- 100 a year, for the elbow of a robot arm that works beside people without a fence.
- It closes the elbow casting's opening on the side away from the upper arm. When the arm folds, this is the part most likely to bump someone, with up to 50 N.
- Datum: the elbow axis where it meets the flat landing; z along the forearm.
- The casting is round about the axis with a radius of 41.5 mm, and narrows to a neck of 37 mm radius. The opening ends at z = 74.
- M2.5 threads in the landing at x = ±32, z = 40, and at x = 0, z = −37.
- A circuit board with tied leads fills a 52 mm circle on the axis, 13 mm high.
- Has to come off with a hex key alone. White, wiped with wet cloths.

Since this cover meets people first, its shape comes from the bump and not from the 13 mm of electronics. I make it a dome of 41.5 mm radius, the same as the casting's, so it rises almost as half a ball to about 39 mm above the landing. Wherever it touches, it presents a large radius or, in the mouths of the screw holes, a soft plug. Toward the forearm the dome slopes down into the neck without a step.

Such a form has no flat to machine and, at this number, no mould to pay for it. It is printed in PA12 powder with a 2 mm wall and painted white.

The three screws sit in 5.2 mm holes, each on a 3 mm seat at the foot of an 8.2 mm column that rises through the hollow dome. A long hex key finds them there. But the holes leave the dome at a slant: left open, their mouths would have sharp edges of about 20°, and at z = 40 the heads would lie only about 1 mm below the lowest rim, where pressed skin can reach them. So a soft TPU plug, 5.4 mm thick, is pressed into each hole down to the screw's head. The program draws the three plugs in place but apart from the cover, as plugs.part, to be printed in white TPU. Each is cut from the dome's own skin, moved out 0.5 mm along the screw, so its top has the slant of its own hole and stands about 0.2 mm proud of the sharp edge: skin meets the plug first. The plug is turned to match the slant, and held by the hole, which squeezes it by 0.2 mm. This narrows its 2.5 mm bore to about 2.3 mm or less, but the soft wall gives way to the 2 mm key, which measures 2.3 mm over its corners. The heads lie about 4 mm or more down that bore. The screw pushes the plug up as it rises. A lost plug would bare the edge again, so the arm works beside people only with all three in place. At z = 74 the edge leaves 0.3 mm to the casting.

The part in FreeCAD (millimetres):

```python
"""Elbow cover. The origin lies on the elbow axis, 33 below the landing; y points out through the dome, and z along the forearm."""

import math
import FreeCAD as App
import Part
from FreeCAD import Vector

COVER_WALL = 2
ELBOW_R, NECK_R = 41.5, 37
DOME, DOME_TAIL, DOME_BLENDS = [(31, 0), (21, 47)], 37.5, (32, 28)
ELBOW_RIBS = [(-50, 42, -50, -42), (-46, 42, -28, -42), (-43, 42, -3, -42), (-41, 43, 24, -42), (-39, 44, 50, -37), (-38, 46, 67, -17), (-37, 50, 71, 12),
              (-37, 57, 64, 42), (-37, 68, 48, 68), (-37, 86, 38, 88), (-37, 108, 37, 108), (-37, 131, 37, 131)]

# Where the cover parts from its link: a plane across y, its limits in z, and its screws (x, z).
HATCH_Y, HATCH_Z, HATCH_SCREWS = 33, (-50, 74), [(-32, 40), (32, 40), (0, -37)]
COVER_SEAT = 3
COVER_SINK = 5.2
CLEARANCE = 2.9  # for M2.5


def rod(d, y0, y1, x, z):
    """A cylinder along y, from y0 to y1 above the parting."""
    cylinder = Part.makeCylinder(d / 2, y1 - y0)
    cylinder.Placement = App.Placement(Vector(x, HATCH_Y + y0, z), App.Rotation(Vector(1, 0, 0), -90))
    return cylinder


def ball(p, centre, radius):
    way = (p[0], p[1] - centre[0], p[2] - centre[1])
    reach = math.hypot(*way) or 1e-9
    return reach - radius, tuple(w / reach for w in way)


def rounded(one, other, radius):
    """What two forms share, with the edge between them rounded."""
    (a, m), (b, n) = one, other
    c = max(-0.999, min(0.999, m[0] * n[0] + m[1] * n[1] + m[2] * n[2]))
    u, v = a + radius - (b + radius) * c, b + radius - (a + radius) * c
    if u <= 0 or v <= 0:
        return one if a > b else other
    way = [u * i + v * k for i, k in zip(m, n)]
    length = math.hypot(*way) or 1
    return math.sqrt(u * u + v * v + 2 * u * v * c) / (1 - c * c) - radius, tuple(w / length for w in way)


def blended(one, other, radius):
    """Two forms together, with a fillet where they meet."""
    inside_out = lambda form: (-form[0], tuple(-w for w in form[1]))
    return inside_out(rounded(inside_out(one), inside_out(other), radius))


def ease(value, start, end):
    t = min(max((value - start) / (end - start), 0), 1)
    return t * t * (3 - 2 * t)


def elbow_form(p):
    barrel, neck = ball(p, (min(p[1], DOME[0][0]), 0), ELBOW_R), ball(p, (0, max(p[2], 10)), NECK_R)
    (y0, z0), (y1, z1) = DOME
    length = math.dist(*DOME)
    along, across = ((p[1] - y0) * (y1 - y0) + (p[2] - z0) * (z1 - z0)) / length, ((p[1] - y0) * (z1 - z0) - (p[2] - z0) * (y1 - y0)) / length
    t = min(max((along - math.hypot(p[0], across) * (ELBOW_R - DOME_TAIL) / length) / length, 0), 1)
    dome = ball(p, (y0 + (y1 - y0) * t, z0 + (z1 - z0) * t), ELBOW_R + (DOME_TAIL - ELBOW_R) * t)
    return blended(blended(dome, neck, DOME_BLENDS[0]), barrel, DOME_BLENDS[1] * (0.3 + 0.7 * ease(p[1], -35, 0)))


def spline(points, first, last):
    """A cubic spline through points at the parameters 0, 1, 2..., with the given derivatives at its ends."""
    n = len(points) - 1
    slopes = [first] + [Vector(0, 0, 0)] * (n - 1) + [last]
    for _ in range(30):
        for i in range(1, n):
            slopes[i] = ((points[i + 1] - points[i - 1]) * 3 - slopes[i - 1] - slopes[i + 1]) * 0.25
    poles = [points[0], points[0] + first * (1 / 3)]
    poles += [points[i] * 2 - points[i + 1] + (slopes[i] * 2 + slopes[i + 1]) * (1 / 3) for i in range(1, n)]
    poles += [points[n] - last * (1 / 3), points[n]]
    curve = Part.BSplineCurve()
    curve.buildFromPolesMultsKnots(poles, [4] + [1] * (n - 1) + [4], [float(i) for i in range(n + 1)], False, 3)
    return curve.toShape()


def section(form, rib, half_width, wall, spokes=32):
    """Half the outline of a form in the plane of one rib, wall inside its surface."""
    y0, z0, y1, z1 = rib
    middle, side = (0, (y0 + y1) / 2, (z0 + z1) / 2), []
    for i in range(spokes + 1):
        s, c = math.sin(math.pi * i / spokes), math.cos(math.pi * i / spokes)
        spoke = (half_width * s, (y0 - y1) / 2 * c, (z0 - z1) / 2 * c)
        at = lambda t: tuple(m + t * w for m, w in zip(middle, spoke))
        low, high = 0, 0.05
        while form(at(high))[0] < -wall:
            low, high = high, high + 0.05
        for _ in range(12):
            t = (low + high) / 2
            low, high = (t, high) if form(at(t))[0] < -wall else (low, t)
        side.append(Vector(*at(low)))
    lead, tail = (side[1] - side[0]).Length, (side[-1] - side[-2]).Length
    return spline(side, Vector(lead, 0, 0), Vector(-tail, 0, 0))


def skin(wall=0):
    """The link's outer body or, with a wall, the room inside it."""
    ribs, half_width = ELBOW_RIBS, 40
    rows = [[2 * u - v for u, v in zip(*ribs[:2])], *ribs, [2 * v - u for u, v in zip(*ribs[-2:])]]
    weights = [((1 - t) ** 3, 4 - 6 * t * t + 3 * t ** 3, 1 + 3 * t * (1 + t - t * t), t ** 3) for t in (0, 1 / 3, 2 / 3)]
    ribs = [[sum(w * v for w, v in zip(weight, values)) / 6 for values in zip(*rows[i:i + 4])] for i in range(len(ribs) - 1) for weight in weights] + ribs[-1:]
    sections = [section(elbow_form, rib, half_width, wall) for rib in ribs]
    half = Part.makeLoft([Part.Wire([edge]) for edge in sections], False, False, False, 8).Faces[0]
    origin, across = Vector(0, 0, 0), Vector(1, 0, 0)
    ends = [Part.Face(Part.Wire([edge, edge.mirror(origin, across)])) for edge in (sections[0], sections[-1])]
    faces = Part.Compound([half, half.mirror(origin, across), *ends])
    faces.sewShape()
    solid = Part.Solid(faces.Shells[0])
    if not solid.isValid():
        solid.fix(1e-7, 1e-7, 1)
    return solid


def hatch_room(play=0):
    """All that lies on the cover's side of the hatch."""
    return Part.makeBox(120, 60 - HATCH_Y + HATCH_Y, HATCH_Z[1] - HATCH_Z[0] - 2 * play, Vector(-60, HATCH_Y, HATCH_Z[0] + play))


cover = skin().common(hatch_room(play=0.3))
room = skin(COVER_WALL)
for x, z in HATCH_SCREWS:
    room = room.cut(rod(COVER_SINK + 3, -1, 50, x, z))
cover = cover.cut(room)
for x, z in HATCH_SCREWS:
    cover = cover.cut(rod(COVER_SINK, COVER_SEAT, 50, x, z))
    cover = cover.cut(rod(CLEARANCE, -1, COVER_SEAT + 1, x, z))

result = cover
Part.show(result)
```
